This plate closes a robot's pedestal from below against hosed water, carries its electronics and leads their heat into the vehicle bed; 60 are needed a year. From the pedestal's axis and foot, it lies in a recess of 352.6 mm, 6 deep, where four M8 bolts come down at radius 161 (60, 120, 240, 300°) into 15 mm bores 10.5 deep, and four M10 bolts, two with 13 mm sleeves, pass up at radius 160 (45° and every 90°), each clamping with 30 kN. Screw patterns, tangential side first, are: computer 108 × 50 at 0°, radius 108; power board 132 × 70 at 180°, 106; motor drive 72 × 56 at 270°, 112 (all M3); 100 W resistor 35 × 37 at 90°, 105 (M4); cable clip, M4, at (5, -73); earth lug, M5, at (-62, 96).

Heat and flatness point to 6061, milled from plate. Most of the disc is 4 mm thick. Under each unit a land rises to 10 mm, enough for threads 6.5 mm deep that stay blind, so none of them opens to the wet underside. At 10 mm all over it would weigh 2.6 kg; this way it is about 1.5.

The 4 mm rim leaves a 2 mm gap under the pedestal for a foam seal. Foam can't carry bolt load, so a 21 mm pad round every M8 and M10 fills that gap with metal. Round the 13.5 mm sleeve holes a pad has 203 mm² left, and 30 kN gives 148 MPa, well under yield. The M8 threads run the full 10 mm, in 14 mm bosses that enter the pedestal's bores. The earth lug has a boss of its own.

The model, in CadQuery:

```python
"""Floor plate. Closes the pedestal, carries the electronics on raised lands, and leads their heat into the stand"""

import math
import cadquery as cq

THREAD_PITCH = {2: 0.4, 2.5: 0.45, 3: 0.5, 4: 0.7, 5: 0.8, 6: 1, 8: 1.25, 10: 1.5}
GASKET_GAP = 2
LARGE_DRIVE_HOLES = (72, 56)
POWER_BOARD_HOLES = (132, 70)
COMPUTER_HOLES = (108, 50)
RESISTOR_LENGTH, RESISTOR_FOOT, RESISTOR_HOLES = 65, 47.5, (35, 37)  # 100 W, in an aluminium case
CLIP_AT, CLIP_SCREW, CLIP_LAND = (5, -62), 11, 6  # holds the robot's main cable where its loop under the first joint begins
FOOT_BOLTS_RADIUS, FOOT_BOLTS_ANGLES = 161, (60, 120, 240, 300)
# the pedestal bears on a pad round each foot bolt and each mounting bolt, bedded in sealant
FLOOR_D, FLOOR_THICK, FLOOR_TOP, FLOOR_BOSS, FLOOR_PAD = 352, 4, 10, 14, 21
FLOOR_EARTH = (-62, 96)
MOUNT_PCD, MOUNT_SLEEVE = 320, 13  # four threads in the pedestal, from below, for the vehicle or stand, two with a seat for its locating sleeves; this plate has a plain hole under each
ELECTRONICS = {"computer": (0, 108), "power": (180, 106), "drive": (270, 112), "resistor": (90, 105)}  # on the floor plate: angle, radius


def polar(radius, angle):
    return radius * math.cos(math.radians(angle)), radius * math.sin(math.radians(angle))


def tap(places, thread, depth):
    """Blind threads, drilled two pitches deeper."""
    core, end = (thread - THREAD_PITCH[thread]) / 2, depth + 2 * THREAD_PITCH[thread]
    tip = end + core * math.tan(math.radians(20))
    tool = (
        cq.Workplane("XZ")
        .polyline([(0, 0), (thread / 2, 0), (thread / 2, -depth), (core, -depth), (core, -end), (0, -tip)])
        .close()
        .revolve(360, (0, 0, 0), (0, 1, 0))
        .val()
    )
    return places.eachpoint(lambda place: tool.moved(place), True)


def on_floor(what):
    angle, radius = ELECTRONICS[what]
    return cq.Workplane(cq.Plane((*polar(radius, angle), FLOOR_TOP), (*polar(1, angle + 90), 0), (0, 0, 1)))


foot_bolts = [polar(FOOT_BOLTS_RADIUS, angle) for angle in FOOT_BOLTS_ANGLES]
mounts = [polar(MOUNT_PCD / 2, angle) for angle in (45, 135, 225, 315)]
top = cq.Workplane("XY", origin=(0, 0, FLOOR_TOP))

plate = cq.Workplane("XY").circle(FLOOR_D / 2).extrude(FLOOR_THICK)
plate = plate.union(
    cq.Workplane("XY").pushPoints(foot_bolts + [FLOOR_EARTH]).circle(FLOOR_BOSS / 2).extrude(FLOOR_TOP)
)
plate = plate.union(
    cq.Workplane("XY").pushPoints(foot_bolts + mounts).circle(FLOOR_PAD / 2).extrude(FLOOR_THICK + GASKET_GAP)
)
plate = plate.union(
    cq.Workplane("XY")
    .center(CLIP_AT[0], CLIP_AT[1] - CLIP_SCREW)
    .slot2D(2 * (CLIP_SCREW + CLIP_LAND), 2 * CLIP_LAND, 90)
    .extrude(FLOOR_TOP)
)

for what, holes in (
    ("computer", COMPUTER_HOLES),
    ("power", POWER_BOARD_HOLES),
    ("drive", LARGE_DRIVE_HOLES),
    ("resistor", RESISTOR_HOLES),
):
    land = (RESISTOR_LENGTH, RESISTOR_FOOT) if what == "resistor" else [side + 10 for side in holes]
    plate = plate.union(on_floor(what).rect(*land).extrude(-FLOOR_TOP).edges("|Z").fillet(5))
    places = on_floor(what).rect(*holes, forConstruction=True).vertices()
    plate = plate.cut(tap(places, 4 if what == "resistor" else 3, 6.5))

# the two corners where the clip's land runs into the drive's
root = CLIP_AT[1] - 1.5 * CLIP_SCREW
plate = (
    plate.edges("|Z")
    .edges(
        cq.selectors.BoxSelector(
            (CLIP_AT[0] - CLIP_LAND - 1, root - 2, 0),
            (CLIP_AT[0] + CLIP_LAND + 1, root + 2, FLOOR_TOP + 1),
        )
    )
    .fillet(8.5)
)

plate = plate.cut(cq.Workplane("XY").pushPoints(foot_bolts).circle(8 / 2).extrude(FLOOR_TOP))
plate = plate.cut(
    cq.Workplane("XY").pushPoints(mounts).circle((MOUNT_SLEEVE + 0.5) / 2).extrude(FLOOR_THICK + GASKET_GAP)
)
plate = plate.cut(tap(top.pushPoints([(CLIP_AT[0], CLIP_AT[1] - CLIP_SCREW)]), 4, 6.5))
plate = plate.cut(tap(top.pushPoints([FLOOR_EARTH]), 5, 6.3))

result = plate
```
